When the user closes the hand lever of a strapping tool, its aluminium underside presses on this part and so opens the strap gripper. The contact point travels along the lever as both parts swing.

- Turns on a fixed steel axle, 5.9 mm in diameter, with 7.3 mm between the arm that carries it and the axle's head.
- The arm's end is rounded to 4.8 mm about the axle, and the axle's head is 8.5 mm across. Neither may touch the hand lever.
- Load up to 530 N across the axle.
- Works at every closing of the lever, in dust, with a drop of oil.
- One per tool, 4,000 a year.

A fixed pad would scrape along the aluminium, so the contact rolls. A diameter of 12 mm stands 1.2 mm proud of the arm's end and 1.75 mm proud of the axle's head, which keeps both off the lever.

The length of 7 mm uses the axle's span and leaves 0.3 mm of end play. It also spreads the line of contact on the soft aluminium, and 0.5 mm chamfers keep the ends from digging in.

The bore is reamed to 6 mm for 0.1 mm of running play. Pressure on the axle is 530 / (5.9 x 7) = 13 MPa, low enough for plain steel on steel with a drop of oil. Free-cutting steel 11SMnPb30 is therefore enough; the roller is turned from bar and blackened.

CAD program (FreeCAD, mm):

```python
"""Roller."""

import FreeCAD as App
import Part
from FreeCAD import Vector

ROLLER_D = 12
ROLLER_BORE = 6
ROLLER_L = 7

origin = Vector(0, 0, 0)
axis = Vector(0, 1, 0)

body = Part.makeCylinder(ROLLER_D / 2, ROLLER_L, origin, axis)
rims = [e for e in body.Edges if isinstance(e.Curve, Part.Circle)]
body = body.makeChamfer(0.5, rims)

bore = Part.makeCylinder(ROLLER_BORE / 2, ROLLER_L, origin, axis)
result = body.cut(bore)

Part.show(result)
```
